We need the lid of a small air cylinder, which is also the face that lies on the robot's adapter. Take z = 0 at the housing's top face. The housing is 40.4 mm across, with a register 28.8 mm wide before hard anodising and 2.6 mm deep. It has six M2 threads at radius 17, 18° beside 90, 210 and 330°. A 2.5 mm dowel stands 2 mm high at radius 17.32, 90°.

Also at radius 17.32, M4 mounting screws pass at 30, 150 and 270°, and the adapter's 2 mm dowels at 210 and 330°. Air passes at radius 17.2, 253 and 287°, where O-rings sunk in the housing seal against the lid; M2 × 2.5 grub screws with nylon on their threads must be able to shut these ways, and need a place when unused. The way at 287° enters through the register's wall, between z = -2.6 and -2. Two 4 mm switches slide in at radius 17.8, 50 and 130°.

The piston rises to z = -1.2 within 23 mm, and its 27.7 mm rim to -2.7. Pressure reaches 8 bar. Stay under 5 mm above the housing. Yearly need: 1,500.

Pressure sets the plate. At 8 bar the register sees 0.8 MPa × 651 mm² = 521 N, or 87 N a screw. For a plate 3.1 mm thick, held at the screw circle, 1.24 × 0.8 × (17 / 3.1)² gives about 30 MPa, which 7075-T6 carries easily.

I turn it from bar and turn the spigot last. The spigot is 28.73 mm wide and 2.3 mm long, with a groove that squeezes a 1 mm O-ring cord by 20%. It ends 0.3 mm above the register's floor, so air still enters under it. A 25 mm recess leaves the rising piston 0.6 mm.

The screw heads sink 2.3 mm, so the mounting face stays flat for the adapter. Both air ways are tapped M2, and two more M2 holes at 10 and 170° keep the grub screws while they are not needed. The adapter's dowels pass through 2.4 mm holes, because they must locate in the housing and not here. Hard anodising protects the face. But its coat adds about 0.025 mm to the spigot's width and takes as much from the register's, and 0.04 mm of play would fall 0.01 mm short of that. So I turn the spigot to 28.73 mm before it is coated, 0.07 mm under the register, which leaves 0.02 mm.

The part in CadQuery (millimetres):

```python
"""Cover."""

import cadquery as cq
from math import cos, radians, sin, sqrt

JAW_ANGLES = (90, 210, 330)
FLAT_ANGLES = (30, 150, 270)
EDGE = 0.25  # chamfer on machined edges
ENTRY = 0.3  # lead-in where one piece enters another
TAP_SINK = 0.1  # chamfer at the mouth of a thread
BODY_D = 51
BARREL_D = 40.4
MOUNT_PITCH = 30
MOUNT_R = MOUNT_PITCH / sqrt(3)
SENSOR_ANGLES, SENSOR_R, SENSOR_D, SENSOR_NECK = (50, 130), 17.8, 4.2, 3.2  # C-slots for 4 mm magnetic switches
GROOVE_W = 1.3
REGISTER_D = 28.8
LOCATOR_ANGLES = (210, 330)
PORT_ANGLES = (285, 255)
DUCT_SKEW = 2
DUCT_ANGLES = (PORT_ANGLES[0] + DUCT_SKEW, PORT_ANGLES[1] - DUCT_SKEW)
DIRECT_R = 17.2
COVER_T = 3.1
SPIGOT_H, SPIGOT_PLAY = 2.3, 0.07  # before hard anodising; the coats leave 0.02
SPIGOT_D = REGISTER_D - SPIGOT_PLAY
COVER_GROOVE_D, COVER_GROOVE_Z = 27.2, -1
RECESS_D, RECESS_Z = 25, -0.6  # clears the top of the piston
SCREW_ANGLES = tuple(a + side * 18 for a in JAW_ANGLES for side in (-1, 1))
SCREW_R = 17
SCREW_CLEAR_D, SCREW_SINK_D, SCREW_SINK_DEPTH = 2.4, 4.2, 2.3
MOUNT_CLEAR_D = 4.2
DOWEL_ANGLE = 90
DOWEL_CLEAR_D = 2.6
GRUB_D = 2
KEEP_ANGLES = (10, 170)


def polar(r, angles):
    """Points at radius r."""
    return [(r * cos(radians(a)), r * sin(radians(a))) for a in angles]


def sensor_slot():
    neck = (
        cq.Workplane("XY")
        .center(SENSOR_R + BODY_D / 4, 0)
        .rect(BODY_D / 2, SENSOR_NECK)
        .extrude(COVER_T)
    )
    return cq.Workplane("XY").center(SENSOR_R, 0).circle(SENSOR_D / 2).extrude(COVER_T).union(neck)


rim, spigot, groove = BARREL_D / 2, SPIGOT_D / 2, COVER_GROOVE_D / 2
groove_bottom, groove_top = COVER_GROOVE_Z - GROOVE_W / 2, COVER_GROOVE_Z + GROOVE_W / 2
cover = (
    cq.Workplane("XZ")
    .polyline([
        (0, RECESS_Z), (RECESS_D / 2, RECESS_Z), (RECESS_D / 2, -SPIGOT_H), (spigot - EDGE, -SPIGOT_H),
        (spigot, EDGE - SPIGOT_H),
        (spigot, groove_bottom), (groove, groove_bottom), (groove, groove_top), (spigot, groove_top),
        (spigot, 0), (rim - EDGE, 0), (rim, EDGE), (rim, COVER_T - EDGE),
        (rim - EDGE, COVER_T), (0, COVER_T),
    ])
    .close()
    .revolve(360, (0, 0, 0), (0, 1, 0))
)
for angle in SENSOR_ANGLES:
    cover = cover.cut(sensor_slot().rotate((0, 0, 0), (0, 0, 1), angle))

result = (
    cover.faces(">Z").workplane(origin=(0, 0, 0))
    .pushPoints(polar(SCREW_R, SCREW_ANGLES))
    .cboreHole(SCREW_CLEAR_D, SCREW_SINK_D, SCREW_SINK_DEPTH)
    .pushPoints(polar(MOUNT_R, FLAT_ANGLES))
    .hole(MOUNT_CLEAR_D)
    .pushPoints(polar(MOUNT_R, [DOWEL_ANGLE]))
    .hole(DOWEL_CLEAR_D)
    # The adapter's dowels pass freely into the housing
    .pushPoints(polar(MOUNT_R, LOCATOR_ANGLES))
    .cskHole(SCREW_CLEAR_D, SCREW_CLEAR_D + 2 * ENTRY, 90)
    # Hose-free ports, on which the adapter's O-rings seal, and the holes that keep their grub screws
    .pushPoints(polar(DIRECT_R, DUCT_ANGLES + KEEP_ANGLES))
    .cskHole(GRUB_D, GRUB_D + 2 * TAP_SINK, 90)
)
```
